An upright wall across a robot's deck, against which the battery plugs in. Datum: deck surface, middle of the robot; heights upward.
- Deck: 4 mm sheet, with countersunk M5 holes at ±36 and ±84, in line.
- Battery side: guide pins with 10 mm shanks at (±96, 21) and (±96, 98); power socket with a 23.8 mm body at (0, 25); two accessory sockets with 15.8 mm bodies at (±46, 95).
- Grab handles, 8 mm thick, on the same side, with M5 threads at ±96, heights 41, 59 and 77.
- Radio box on the other side: M4 screws at (±84, 65) and (±84, 97).
- Loads: 250 N upward on each handle; 50 N from the pack on a slope.
- Deck width here: 228 mm.
- Rain and dust, -20 to +60 °C.
- Yearly need: 40.

Everything that must line up with the battery sits on this wall, so those holes are machined in one clamping in a 6061 plate. It is 210 mm wide, 115 mm high and 16 mm thick.

The thickness comes from the joints. Each guide pin has a 10.05 mm socket 6 mm deep, which leaves 10 mm under its screw's head. The blind M4 holes for the radio box need 12.3 mm. The deck's four M5 screws enter from below, in the middle of the 16 mm edge. Lifting by both handles pries the wall about its far edge, which puts 500 x 20 / 8 / 4 = 310 N on each of them.

Between the sockets the full thickness does nothing, so a pocket 148 x 33 mm and 13 mm deep takes out weight and leaves a 3 mm wall. It is open toward the battery, which keeps the radio box's side flat. The upper corners are rounded to R10.

The model, in build123d:

```python
"""Bulkhead. The origin lies in the middle of the robot, 81 mm below the deck's surface; Z points up, and X away from the battery."""

import math
from dataclasses import dataclass, replace
from build123d import *

X = Vector(1, 0, 0)
Z = Vector(0, 0, 1)
CUT = Mode.SUBTRACT
LEAD_IN = 0.4  # chamfer at bores, spigots and shaft ends
SLIP = 0.05  # play of a pilot or a glued seat


def chain(corners):
    """A closed sketch. Each corner is one point, a chamfer's two or an arc's three; lines join them."""
    with BuildSketch() as sketch:
        with BuildLine():
            for corner, following in zip(corners, corners[1:] + corners[:1]):
                if len(corner) > 1:
                    (Line if len(corner) == 2 else ThreePointArc)(*corner)
                if (Vector(corner[-1]) - Vector(following[0])).length > 1e-6:
                    Line(corner[-1], following[0])
        make_face()
    return sketch.sketch


def outline(*points):
    """A polygon of (x, y), (x, y, radius) or (x, y, -chamfer)."""
    corners = []
    for before, point, after in zip(points[-1:] + points[:-1], points, points[1:] + points[:1]):
        p, size = Vector(point[:2]), point[2] if len(point) > 2 else 0
        a, b = (Vector(before[:2]) - p).normalized(), (Vector(after[:2]) - p).normalized()
        half = math.radians(a.get_angle(b)) / 2
        if size > 0:
            leg = size / math.tan(half)
            corners.append((p + a * leg, p + (a + b).normalized() * (size / math.sin(half) - size), p + b * leg))
        else:
            corners.append((p - a * size, p - b * size) if size else (p,))
    return chain(corners)


def along_x(sketch, x0, x1, mode=Mode.ADD):
    """The sketch lies in Y and Z."""
    extrude(Plane.YZ.offset(x0) * sketch, amount=x1 - x0, dir=X, mode=mode)


def facing(point, way):
    """A place whose Z points that way."""
    way = Vector(way).normalized()
    return Location(Plane(point, x_dir=Z.cross(way) if abs(way.Z) < 0.99 and abs(way.Y) < 0.99 else X, z_dir=way))


def turned(*profile, at=(Location(),), mode=Mode.ADD):
    """Revolves an outline of (radius, z) about the Z of each place."""
    solid = Solid.revolve((Plane.XZ * outline(*profile)).face(), 360, Axis.Z)
    add([place * solid for place in at], mode=mode)


def holes(diameter, depth, at, mouth=0):
    """Sunk along -Z of each place."""
    r = diameter / 2
    turned((0, 0), *([(r + mouth, 0), (r, -mouth)] if mouth else [(r, 0)]), (r, -depth), (0, -depth), at=at, mode=CUT)


def spots(points, way, level):
    """Places on a face that looks along an axis; the points are in the other two."""
    return [facing((level, a, b) if way.X else (a, level, b) if way.Y else (a, b, level), way) for a, b in points]


PITCH = {2: 0.4, 2.5: 0.45, 3: 0.5, 4: 0.7, 5: 0.8, 6: 1, 8: 1.25}
CLEARANCE = {2: 2.4, 2.5: 2.9, 3: 3.4, 4: 4.5, 5: 5.5, 6: 6.6, 8: 9}
CAP_HEAD = {2: 3.8, 2.5: 4.5, 3: 5.5, 4: 7, 5: 8.5, 6: 10, 8: 13}
CAP, SUNK, BUTTON = "Cap", "Countersunk", "Button"


@dataclass
class Screws:
    """A set of like screws, fitted with medium thread lock. The places lie where the thread begins, Z toward the head, which seats a grip above."""
    head: str
    size: float
    length: float
    grip: float
    places: list
    sink: float = 0  # how far the head's seat lies below the face

    @property
    def name(self):
        return f"{self.head} screw M{self.size}x{self.length}"

    def moved(self, frame):
        return replace(self, places=[frame * p for p in self.places])

    def seen_from(self, frame):
        return self.moved(frame.inverse())

    def clear(self):
        r, top = CLEARANCE[self.size] / 2, self.grip + self.sink
        if self.head == SUNK:
            wide = 1.12 * self.size + self.sink
            head = [(r, top - wide + r), (wide, top), (wide, top + 0.5), (0, top + 0.5)]
        else:
            wide = (CAP_HEAD[self.size] if self.head == CAP else 1.9 * self.size) / 2 + 0.3
            head = [(r, self.grip), *([(wide, self.grip), (wide, top)] if self.sink else []), (0, top)]
        turned((0, 0), (r, 0), *head, at=self.places, mode=CUT)

    def depth(self):
        return round(self.length - self.grip + 1.6 * PITCH[self.size], 1)

    def tap(self, through=0):
        r, core, depth = self.size / 2, (self.size - PITCH[self.size]) / 2, self.depth()
        drilled = round(depth + 1.7 * PITCH[self.size], 1)
        end = [(r, -through), (0, -through)] if through else [(r, -depth), (core, -depth), (core, -drilled), (0, -drilled)]
        turned((0, 0), (r, 0), *end, at=self.places, mode=CUT)

    def threads(self):
        """The tapped holes as a list: diameter, pitch and both ends of each."""
        return [{"male": False, "d": self.size, "pitch": PITCH[self.size], "from": tuple(p.position), "to": tuple((p * Pos(Z=-self.depth())).position)} for p in self.places]


HULL_TOP = 76
GASKET = 1
PLATE = 4
DECK_Z = HULL_TOP + GASKET + PLATE
BULKHEAD_X, BULKHEAD_T, BULKHEAD_Y, BULKHEAD_TOP = 72, 16, 105, 196
GUIDE_PINS, SPARE_PINS, PLUG_Z = [(-96, 102), (96, 102)], [(-96, 179), (96, 179)], 106  # the upper pins take a second pack
GUIDE_D = 10
SOCKET_FRAMES = [(46, 176), (-46, 176)]
PIN_SCREWS = Screws(BUTTON, 5, 20, BULKHEAD_T - 6, spots(GUIDE_PINS + SPARE_PINS, X, BULKHEAD_X + 6))
BULKHEAD_SCREWS = Screws(SUNK, 5, 16, PLATE, spots([(BULKHEAD_X + BULKHEAD_T / 2, y) for y in (-84, -36, 36, 84)], -Z, DECK_Z))
HANDLE_SCREWS = Screws(BUTTON, 5, 25, BULKHEAD_T, spots([(96, z) for z in (122, 140, 158)], X, BULKHEAD_X))
RADIO_BOX_SCREWS = Screws(CAP, 4, 16, 6, spots([(y, z) for y in (-84, 84) for z in (146, 178)], X, BULKHEAD_X + BULKHEAD_T))

with BuildPart() as wall:
    along_x(outline((-BULKHEAD_Y, DECK_Z), (BULKHEAD_Y, DECK_Z), (BULKHEAD_Y, BULKHEAD_TOP, 10), (-BULKHEAD_Y, BULKHEAD_TOP, 10)), BULKHEAD_X, BULKHEAD_X + BULKHEAD_T)
    along_x(outline(*((y, z, 6) for y, z in ((-74, 124), (74, 124), (74, 157), (-74, 157)))), BULKHEAD_X, BULKHEAD_X + 13, CUT)
    holes(GUIDE_D + SLIP, 6, spots(GUIDE_PINS + SPARE_PINS, -X, BULKHEAD_X), LEAD_IN)
    holes(24, BULKHEAD_T, spots([(0, PLUG_Z)], -X, BULKHEAD_X), LEAD_IN)
    holes(16, BULKHEAD_T, spots(SOCKET_FRAMES, -X, BULKHEAD_X), LEAD_IN)
    for screws in (PIN_SCREWS, HANDLE_SCREWS, HANDLE_SCREWS.moved(Pos(Y=-192))):
        screws.clear()
    BULKHEAD_SCREWS.tap()
    RADIO_BOX_SCREWS.tap()

result = wall.part
```
